Lower half of a robot's electronics case, outdoors, IP54; 30 a year. Origin: centre of the underside; mm.

- M4 screws from below at (±102, ±95).
- A lid with a 264 square flange closes on a 4 mm gasket. Two latches on each side wall sit at y = ±80, each with two 2.9 screws 18 apart at z = 31.
- Cable frames: 86 × 24 openings in the front and left walls, centred at z = 36, with 4.2 screws 102 apart.
- Rear wall, z = 36: an M20 fitting at x = -85, M12 at 10 and 85.
- Boards, 8 clear of the floor, by centre of screw pattern: control (-48, 28), six screws, 50 × 70 pitch; computer (56, 20), 49 × 58; receiver (-30, 97), 52 across; contactor (50, -55), 58 across; fuses (-42, -55), 96 across; guard (102, -22), 56 along y. The computer takes 2.5 screws, the rest 2.9.

Boards, latches and cable frames all want screw bosses in their own places. Printed in PA12 powder, open side up, they cost almost nothing extra, while a mould would never pay at 30 a year. Printed nylon is slightly porous, so the case is sealed with two-pack paint.

The body is 250 mm square and 63 mm high with 3 mm walls. Near the top the wall thickens to 5 mm and carries a 264 mm flange, 4 mm thick, on which the gasket lies. Inside the gasket a lip stands 8 mm up. It locates the lid and stops water that creeps past.

Boards stand on 7 mm bosses, 8 mm high, with pilot holes for thread-forming screws. The walls are too thin for the latch and frame screws, so each has a boss behind it.

The four mounting screws enter threaded inserts from below. Their bosses are closed on top, so no hole reaches the inside.

The model, in CadQuery:

```python
"""Case."""

import cadquery as cq

SIDES = (-1, 1)  # left, right
FRONT = (0, -1, 0)
PILOT = {2.5: 2, 2.9: 2.3, 4.2: 3.3}  # for thread-forming screws
SKIN = 3
SMALL_GLAND = (12, 15, 21)
LARGE_GLAND = (20, 25, 27)
GLAND_PLAY = 0.5
BOSS_D = 11
INSERT_D = 5
INSERT_L = 6
CASE = 250
CASE_H = 63
CASE_R = 12
CASE_FLANGE = 264
CASE_FLANGE_T = 4
CASE_LIP = 8
CASE_BOLTS = (204, 190)
LATCH_Y = 80
LATCH_SCREWS = 18
LATCH_SCREW_Z = -28
CASE_GLAND_Z, CHARGE_X, SWITCH_X, BREATHER_X = 36, -85, 10, 85
ENTRY_HOLE = (86, 24)
ENTRY_SCREWS = 102
STAND_H, STAND_D = 8, 7  # bosses under the boards
BOARD_T = 1.6
INSIDE = {"board": ((-48, 28), [(x, y) for x in (-50, 0, 50) for y in (-35, 35)], BOARD_T),
          "computer": ((56, 30), [(x, y) for x in (-24.5, 24.5) for y in (-39, 19)], BOARD_T),
          "receiver": ((-30, 97), [(-26, 0), (26, 0)], BOARD_T),
          "contactor": ((50, -55), [(-29, 0), (29, 0)], 2),
          "fuses": ((-42, -55), [(-48, 0), (48, 0)], 2),
          "guard": ((102, -22), [(0, -28), (0, 28)], 2)}
CHARGE_HOLE, SWITCH_HOLE, BREATHER_HOLE = (((x, CASE / 2, CASE_GLAND_Z), FRONT, gland[0] + GLAND_PLAY, SKIN) for x, gland in ((CHARGE_X, LARGE_GLAND), (SWITCH_X, SMALL_GLAND), (BREATHER_X, SMALL_GLAND)))


def grid(pitches):
    return [(i * pitches[0] / 2, j * pitches[1] / 2) for i in SIDES for j in SIDES]


def block(size, z, r):
    """A block that stands at the height z, with round upright edges."""
    return cq.Workplane("XY", origin=(0, 0, z)).rect(size[0], size[1]).extrude(size[2]).edges("|Z").fillet(r)


def rounds(d, z0, z1, places):
    return cq.Workplane("XY", origin=(0, 0, z0)).pushPoints(places).circle(d / 2).extrude(z1 - z0)


def inside_screws(*names):
    return [(INSIDE[n][0][0] + x, INSIDE[n][0][1] + y) for n in names for x, y in INSIDE[n][1]]


BOARDS = [name for name in INSIDE if name != "computer"]  # it alone takes smaller screws
LATCH_Z = CASE_H - CASE_FLANGE_T
LATCH_HOLES = [((s * CASE / 2, way * LATCH_Y + y * LATCH_SCREWS / 2, LATCH_Z + LATCH_SCREW_Z), (-s, 0, 0), PILOT[2.9], 9) for s in SIDES for way in SIDES for y in SIDES]
ENTRY_WALLS = [cq.Plane((0, -CASE / 2, CASE_GLAND_Z), (1, 0, 0), FRONT),
               cq.Plane((-CASE / 2, 0, CASE_GLAND_Z), (0, -1, 0), (-1, 0, 0))]
ENTRY_PILOTS = [(wall.toWorldCoords((s * ENTRY_SCREWS / 2, 0)), wall.zDir * -1, PILOT[4.2], 9) for wall in ENTRY_WALLS for s in SIDES]

room = CASE - 2 * SKIN
case = (
    block((CASE, CASE, CASE_H), 0, CASE_R)
    .union(block((CASE_FLANGE, CASE_FLANGE, CASE_FLANGE_T), CASE_H - CASE_FLANGE_T, 4))
    .union(block((room - 0.5, room - 0.5, CASE_LIP), CASE_H, CASE_R - SKIN))  # lip that locates the lid
    .cut(block((room, room, CASE_H - 6 - SKIN), SKIN, CASE_R - SKIN))
    .cut(block((room - 4, room - 4, CASE_H), CASE_LIP + SKIN, CASE_R - SKIN - 2))
    .union(rounds(STAND_D, SKIN, SKIN + STAND_H, inside_screws(*INSIDE)))
)
for d, names in ((2.9, BOARDS), (2.5, ["computer"])):
    case = case.cut(rounds(PILOT[d], 2, SKIN + STAND_H, inside_screws(*names)))
case = case.union(rounds(BOSS_D, SKIN, INSERT_L + 3 + SKIN, grid(CASE_BOLTS)))  # blind, so that the floor stays tight
case = case.cut(rounds(INSERT_D, 0, INSERT_L + 3, grid(CASE_BOLTS)))

for mouth, way, d, depth in LATCH_HOLES + ENTRY_PILOTS:
    case = case.union(cq.Workplane(cq.Plane(mouth, normal=way)).circle(1.5 * d).extrude(depth + 2))
for wall in ENTRY_WALLS:
    opening = cq.Sketch().rect(*ENTRY_HOLE).vertices().fillet(3).reset()
    case = case.cut(cq.Workplane(wall).placeSketch(opening).extrude(-SKIN))
for mouth, way, d, depth in [CHARGE_HOLE, SWITCH_HOLE, BREATHER_HOLE, *LATCH_HOLES, *ENTRY_PILOTS]:
    case = case.cut(cq.Workplane(cq.Plane(mouth, normal=way)).workplane(offset=-1).circle(d / 2).extrude(depth + 1))

result = case
```
